One side of a finger arm needs a curved running track; five a year, used dry. Origin: knuckle centre. Angles run from the drive pin, positive toward the wrist. Depth runs outward from the arm's mounting plane. Seen from outside, with the drive pin above the knuckle, the wrist lies to the right.

Bearings 6 mm in diameter roll on both sides of the track, centred at radii 27.5 and 19.5 mm. They touch it from 5.2 mm depth, and their flanges begin at 7.1 mm. As the arm swings, one pair covers −42° to −3° and the other −2° to 37°. Axle nuts fill depths 2.8 to 5.2 mm beside the track.

The arm has 2 mm dowels at radius 19.6, −46°, and radius 21, −5°, and countersunk M2 screws at radius 19.6, −33.5° and −19°. The drive pin is a 2 mm shoulder screw at radius 17.5, 0°, with a 3.5 × 1 mm head that must not protrude. It transmits 22 N. One bearing may press with 60 N.

Small bearings rolling on a short path need a hard, true surface. The rail is milled from stainless steel 420, then hardened and ground.

The gap between bearings is 27.5 − 19.5 − 6 = 2 mm, so the track is 2 mm thick, from radius 22.5 to 24.5. It spans −52° to 42°, which leaves 10° and 5° beyond the bearings' extreme positions. Its ends are rounded.

A flat web, 2 mm thick, carries the dowels and screws. The track rises from it to 7 mm depth. This leaves 0.8 mm between web and axle nuts, and 0.1 mm between track and bearing flanges. A 0.5 mm radius eases the track's inner root.

The dowel holes are 1.99 mm for a press fit. At the drive pin, the web swells to a 2.7 mm radius lobe, with a 1 mm deep counterbore that takes the screw head flush.

The part in CadQuery (millimetres):

```python
"""Near rail."""

from math import atan2, cos, radians, sin, sqrt
import cadquery as cq

M2 = 2
CLEAR = {M2: 2.2}
SINK_D = 4.5  # ISO 10642 M2 head
PIN_PRESS = 1.99
PIN_FIT = 2.03
LEAD_IN = 0.3
CHEEK_Y, CHEEK_T = 14, 2.8
CHEEK_IN = CHEEK_Y - CHEEK_T
RAIL_R, RAIL_T = 23.5, 2
FLANGE_W = 0.6
SHIM_T, SIDE_GAP = 0.5, 0.1  # each shim is picked from 0.1 to 0.9: it takes up the prints' error, and leaves this gap between flange and rail
BEARING_Y = CHEEK_IN - SHIM_T
CRANK_R = 17.5
LINK_BORE_D = 3.7
LINK_HEAD_H = 1
RAIL_FROM, RAIL_TO, RAIL_ROOT_R, RAIL_END_R = -52, 42, 0.5, 0.8
WEB_Y, WEB_R, WEB_TAIL_R, LOBE_R, LOBE_BLEND = (3, 5), 16.7, 20.5, 2.7, 3
RAIL_Y = BEARING_Y - FLANGE_W - SIDE_GAP
RAIL_SCREWS, RAIL_DOWELS = [(19.6, -33.5), (19.6, -19)], [(19.6, -46), (21, -5)]  # radius, angle


def polar(r, angle):
    """A point at this angle from the upright, leaning toward the wrist."""
    return r * sin(radians(angle)), r * cos(radians(angle))


def rail_web(height):
    """The rail's outline, x toward the wrist and y from the knuckle to the drive pin, raised to this height."""
    r = RAIL_R + RAIL_T / 2
    tail = polar(WEB_TAIL_R, RAIL_TO)
    lean = atan2(tail[1] - CRANK_R, tail[0]) + atan2(LOBE_R, sqrt(tail[0] ** 2 + (tail[1] - CRANK_R) ** 2 - LOBE_R**2))
    # where the lobe leaves the web's inner arc
    neck_y = (WEB_R**2 + CRANK_R**2 - LOBE_R**2) / (2 * CRANK_R)
    neck = (-sqrt(WEB_R**2 - neck_y**2), neck_y)
    web = (
        cq.Workplane("XY")
        .moveTo(*polar(WEB_R, RAIL_FROM))
        .threePointArc(polar(WEB_R, RAIL_FROM / 2), neck)
        .threePointArc(
            (-LOBE_R * sin(radians(45)), CRANK_R - LOBE_R * cos(radians(45))),
            (LOBE_R * sin(lean), CRANK_R - LOBE_R * cos(lean)),
        )
        .lineTo(*tail)
        .lineTo(*polar(r, RAIL_TO))
        .threePointArc(polar(r, (RAIL_FROM + RAIL_TO) / 2), polar(r, RAIL_FROM))
        .close()
        .extrude(height)
    )
    web = web.edges("|Z").edges(cq.selectors.NearestToPointSelector((*neck, height / 2))).fillet(LOBE_BLEND)
    for corner in (tail, polar(r, RAIL_TO), polar(r, RAIL_FROM), polar(WEB_R, RAIL_FROM)):
        web = web.edges("|Z").edges(cq.selectors.NearestToPointSelector((*corner, height / 2))).fillet(RAIL_END_R)
    return web


def rail_blank():
    """Its back lies on z = 0, and its track stands up."""
    web, height, inner = WEB_Y[1] - WEB_Y[0], RAIL_Y - WEB_Y[0], RAIL_R - RAIL_T / 2
    hollow = cq.Workplane("XY", origin=(0, 0, web)).circle(inner).extrude(height).faces("<Z").edges().fillet(RAIL_ROOT_R)
    return (
        rail_web(height)
        .cut(hollow)
        .copyWorkplane(cq.Workplane("YX"))
        .pushPoints([polar(*dowel)[::-1] for dowel in RAIL_DOWELS])
        .cskHole(PIN_PRESS, PIN_PRESS + 2 * LEAD_IN, 90)
    )


web_face = cq.Workplane("XY", origin=(0, 0, WEB_Y[1] - WEB_Y[0]))
rail = (
    rail_blank()
    .copyWorkplane(web_face)
    .pushPoints([polar(*screw) for screw in RAIL_SCREWS])
    .cskHole(CLEAR[M2], SINK_D, 90)
    .copyWorkplane(web_face)
    .pushPoints([(0, CRANK_R)])
    .cboreHole(PIN_FIT, LINK_BORE_D, LINK_HEAD_H)
)

result = rail
```
